A feeder cable's strength member, a 2 mm rod, has to be pinched on to a flat steel bracket inside an outdoor box. I need the piece that presses it down. Worst case it holds 300 N along the rod, if the clamp on the cable's sheath has slipped.

The datum is the midpoint between two M3 threads in the bracket, 10 mm apart, 3.1 mm long. The rod runs midway between them, square to the line that joins them. Along the rod there is room for 7 mm toward the cable, up to two screw heads, and 6.5 mm the other way, up to a bend. The bracket is 19 mm wide and stainless. Crews fit the rod on site with a screwdriver. Two per box, 100,000 a year.

A flat plate across the rod, drawn down by both M3 screws, is the simplest clamp. It is 20 x 10 x 2 mm in stainless 304, like the bracket, so the two do not corrode each other, and it is pierced and blanked in one die. The corners have a 1.5 mm radius. The 3.5 mm holes leave the plate free to tilt a little as the screws are tightened in turn.

With friction of 0.2 on two faces, 300 N needs a squeeze of 300 / 0.4 = 750 N. Over the 10 mm between the screws that bends the plate to 750 x 10 / 4 / (10 x 2² / 6) = 280 MPa, above the yield that soft 304 guarantees. The plate may take a slight set round the rod, so this case needs a pull test.

An M3 x 8 screw passes plate and rod and still fills the bracket's thread.

The model, in CadQuery:

```python
"""Terminal plate. Pinches the cable's strength member on the anchor, between two screws."""

import cadquery as cq

STEEL = 2
HOLE_X = 5
TERMINAL = (20, 10, 1.5)
TERMINAL_D = 3


def pair(x, y):
    return [(-x, y), (x, y)]


width, length, corner_radius = TERMINAL

result = (
    cq.Workplane("XY")
    .box(width, length, STEEL, centered=(True, True, False))
    .edges("|Z")
    .fillet(corner_radius)
    .faces(">Z")
    .workplane(origin=(0, 0, STEEL))
    .pushPoints(pair(HOLE_X, 0))
    .hole(TERMINAL_D + 0.5)
)
```
